Two camera processors stand one on top of the other on a shelf of a rolling cart. They rest on rubber feet and must not slide or topple when the cart hits a sill. Please design the holder that ties their backs to the shelf; two are used side by side, 500 a year.

Datum: the shelf's surface, at the plane of the units' rear walls. Each unit has an M3 thread for you in its rear wall, 32 mm up for the lower unit and 135 mm for the upper. The shelf has M3 threads 16 and 44 mm behind the rear walls, in line with them.

Each unit weighs up to 10 kg. Take 1 g fore and aft, which is 50 N on your part at each height. Units are set down from above with the holders already in place, and screwed on from behind.

The loads add up to 50 x 135 + 50 x 32 = 8.4 N m at the shelf, all fore and aft. A plain angle would bend there, so the stay has an upright web in the direction of the load, with a tab folded against the units and a foot folded onto the shelf.

The web runs from 51 mm deep near the foot to 16 at the top, following the moment. Just above the foot, 6.8 N m on about 740 mm³ gives 9 MPa. Either foot screw takes at most about 240 N, which is little for an M3.

It is 2 mm galvanised steel, laser cut and folded twice, then tumbled, with no need for paint behind the units. Tab and foot stop short of the corner where they would meet, so the two folds don't tear each other.

All four holes are 3.4 mm. The tab stands flat behind the units, so they can be lowered past it and screwed on from the rear.

The part in CadQuery (millimetres):

```python
"""Stack stay."""

import cadquery as cq

CLEAR = {3: 3.4, 4: 4.5, 5: 5.5, 6: 6.6, 8: 9.0}
STAY_T = 2
STAY_FEET = (16, 44)
STAY_WEB = 12
STAY_EDGE = 7
STAY_HOLE_Z = 32
COVER_T = 1
FOOT_H = 7
CAMERA = (286, 300, 95)
CAMERA_PITCH = CAMERA[2] + COVER_T + FOOT_H


def folded(plane, t):
    """Section of a sheet t thick, bent square at an inner radius of t."""
    return (
        plane.moveTo(-STAY_EDGE, 0)
        .lineTo(STAY_WEB - 2 * t, 0)
        .tangentArcPoint((STAY_WEB, 2 * t), relative=False)
        .lineTo(STAY_WEB, 4 * t)
        .lineTo(STAY_WEB - t, 4 * t)
        .lineTo(STAY_WEB - t, 2 * t)
        .tangentArcPoint((STAY_WEB - 2 * t, t), relative=False)
        .lineTo(-STAY_EDGE, t)
        .close()
    )


heights = [STAY_HOLE_Z, STAY_HOLE_Z + CAMERA_PITCH]

t, top, end = STAY_T, max(heights) + STAY_EDGE, STAY_FEET[1] + STAY_EDGE

web = (
    cq.Workplane("YZ", origin=(STAY_WEB, 0, 0))
    .polyline([(2 * t, 2 * t), (end, 2 * t), (end, 16), (16, top), (2 * t, top)])
    .close()
    .extrude(-t)
    .edges("|X and >Y").edges(">Z").fillet(4)
    .edges("|X and >Z").edges(">Y").fillet(4)
)
back = folded(cq.Workplane("XY", origin=(0, 0, 3 * t)), t).extrude(top - 3 * t)
foot = folded(cq.Workplane("XZ", origin=(0, 3 * t, 0)), t).extrude(3 * t - end)

back_holes = (
    cq.Workplane("XZ")
    .pushPoints([(0, z) for z in heights])
    .circle(CLEAR[3] / 2)
    .extrude(-t)
)
foot_holes = (
    cq.Workplane("XY")
    .pushPoints([(0, y) for y in STAY_FEET])
    .circle(CLEAR[3] / 2)
    .extrude(t)
)

result = web.union(back).union(foot).cut(back_holes).cut(foot_holes)
```
